- Job: the fixed gear in a prosthetic digit's knuckle. A motor-driven worm climbs round it and carries the digit along.
- Datum: the knuckle axis. A 3.97 mm spindle runs through it.
- Worm: hardened stainless steel, single start, right hand, module 0.6, 6.5 mm pitch diameter, 5.0 mm root, thread thinned by 0.15 mm. Its axis passes 10.6 mm from the datum; reduction 24:1.
- Travel: the worm goes from 10° below straight back to 80° above it.
- Knuckle block: a pocket below the axis, 4.00 mm between flanks and 4.64 mm between faces, from 5 to 7.1 mm down.
- The moving bracket leaves a slot 5 mm wide, clear to a radius of 8.5 mm.
- The worm cannot be driven back, so the gear holds 5.65 N m when a bag hangs on the finger.
- Greased, unsealed, under a glove. 100 a year.

The held load decides the material. At a 7.2 mm pitch radius, 5.65 N m is 785 N, perhaps all on one tooth. With a tooth 4.6 mm wide, about 1.45 mm thick and 1.18 mm high, the root sees 575 MPa. Hard bronze would yield, so I use 42CrMo4, hardened to about 1,100 MPa yield but kept softer than the worm.

The worm covers only 90°, so I keep a 135° sector. It is turned as a full disc, toothed, then cut down. The rim is hollowed round the worm, and the gaps follow its lead, so teeth bear across their width. The worm never passes the first tooth, whose back stays solid.

The wheel's own key, 3.96 mm wide, drops into the block's pocket and stops 0.1 mm above its floor. The 4 mm bore on the spindle sets the position, and retaining compound fills the play. Profile shift and the worm's thin thread both make these teeth thicker.

The model, in CadQuery:

```python
"""Worm wheel."""

import math
import cadquery as cq

MODULE, WHEEL_TEETH, PRESSURE_ANGLE, SHIFT = 0.6, 24, 20, 0.25  # the shift thickens the wheel's teeth
WORM_D = 6.5
WORM_ADDENDUM = 0.9
THINNING = 0.15
TIP_ROOM = 0.15
WHEEL_WIDTH, WHEEL_OD, WHEEL_EDGE, WHEEL_HUB_R, WHEEL_FLARE_R, GAP_COUNT, FIRST_GAP = 4.6, 16.6, 0.3, 3.5, 4.2, 10, -2.5
KEY = 4
KEY_PLAY = 0.04
KEY_END = -7
WORM_OD = WORM_D + 2 * WORM_ADDENDUM * MODULE
WHEEL_R = MODULE * WHEEL_TEETH / 2
CENTRES, THROAT_R, GAP_R = WHEEL_R + SHIFT * MODULE + WORM_D / 2, WORM_D / 2 - MODULE, WORM_OD / 2 + TIP_ROOM * MODULE
GAP_ANGLES = [(FIRST_GAP + k) * 360 / WHEEL_TEETH for k in range(GAP_COUNT)]
LEAD_IN = 0.3
SPINDLE_D = 4
CUTTER_R = 1.55


def polar(r, angle):
    return r * math.cos(math.radians(angle)), r * math.sin(math.radians(angle))


SIDES = (-1, 1)


def gap_flanks(z, count=7):
    """Both flanks of a tooth gap on the first axis, so far from the wheel's middle. The gap follows the worm's round and lead, so the teeth bear across their width."""
    pressure, shift = math.radians(PRESSURE_ANGLE), SHIFT + (GAP_R - math.sqrt(GAP_R**2 - z**2)) / MODULE
    base, root, mouth = WHEEL_R * math.cos(pressure), WHEEL_R + (shift - WORM_ADDENDUM - TIP_ROOM) * MODULE, WHEEL_OD / 2 + MODULE
    involute = lambda r: math.degrees(math.tan(a := math.acos(min(base / r, 1))) - a)
    half = lambda r: math.degrees(math.pi / 2 - 2 * shift * math.tan(pressure) - THINNING / MODULE) / WHEEL_TEETH + involute(r) - involute(WHEEL_R)
    middle, radii = math.degrees(z * MODULE / WORM_D / WHEEL_R), [root + (mouth - root) * (k / (count - 1)) ** 1.5 for k in range(count)]
    return [[cq.Vector(*polar(r, middle + side * half(r)), z) for r in radii] for side in SIDES]


def throated_wheel(first=0):
    """A rim turned hollow round the worm, with the gaps that its travel needs."""
    bore, r, half = SPINDLE_D / 2, WHEEL_OD / 2, WHEEL_WIDTH / 2
    sections = []
    for k in range(-3, 4):
        a, b = gap_flanks(k * (half + 0.1) / 3)
        sections.append(cq.Wire.assembleEdges([
            cq.Edge.makeSpline(a),
            cq.Edge.makeLine(a[-1], b[-1]),
            cq.Edge.makeSpline(b[::-1]),
            cq.Edge.makeLine(b[0], a[0]),
        ]))
    gap = cq.Solid.makeLoft(sections)
    gaps = [gap.rotate(cq.Vector(0, 0, 0), cq.Vector(0, 0, 1), angle) for angle in GAP_ANGLES[first:]]

    throat = cq.Workplane("XZ").moveTo(CENTRES, 0).circle(THROAT_R).revolve(360, (0, 0, 0), (0, 1, 0))
    wheel = (
        cq.Workplane("XZ")
        .polyline([
            (bore, -half), (r - WHEEL_EDGE, -half), (r, WHEEL_EDGE - half),
            (r, half - WHEEL_EDGE), (r - WHEEL_EDGE, half), (bore, half),
        ])
        .close()
        .revolve(360, (0, 0, 0), (0, 1, 0))
        .cut(throat)
    )
    return cq.Workplane(obj=wheel.val().cut(*gaps))


def sector():
    """The toothed sector between its end gaps, the hub, and the key that points down."""
    first, last, half, far = GAP_ANGLES[0], GAP_ANGLES[-1], (KEY - KEY_PLAY) / 2, WHEEL_R + 3
    flare, neck = math.degrees(math.acos(WHEEL_HUB_R / WHEEL_FLARE_R)), 270 - math.degrees(math.asin(half / WHEEL_FLARE_R))
    hub = polar(WHEEL_HUB_R / math.cos(math.radians((neck - last) / 2 - flare)), (last + neck) / 2)
    rim = [polar(far, first + k * (last - first) / 3) for k in range(4)]
    key = [(-half, KEY_END + LEAD_IN), (LEAD_IN - half, KEY_END), (half - LEAD_IN, KEY_END), (half, KEY_END + LEAD_IN)]
    above, below, root = polar(WHEEL_FLARE_R, last), polar(WHEEL_FLARE_R, neck), (half, half * math.tan(math.radians(first)))

    body = (
        cq.Workplane("XY")
        .workplane(offset=-WHEEL_WIDTH)
        .polyline([*rim, above, hub, below, *key, root])
        .close()
        .extrude(2 * WHEEL_WIDTH)
    )
    for corner, radius in [(hub, WHEEL_HUB_R), (above, CUTTER_R), (below, CUTTER_R), (root, CUTTER_R)]:
        body = body.edges(cq.selectors.NearestToPointSelector((*corner, 0))).fillet(radius)
    return body


def make_worm_wheel():
    """Hardened steel, since the locked worm leaves every load on the digit to these teeth; it stays softer than the worm, and runs in MoS2 grease.
    Its key slips into the block, the spindle places it, and retaining compound fills the play. The worm never passes the first tooth, whose back stays solid."""
    return throated_wheel(first=1).intersect(sector())


result = make_worm_wheel()
```
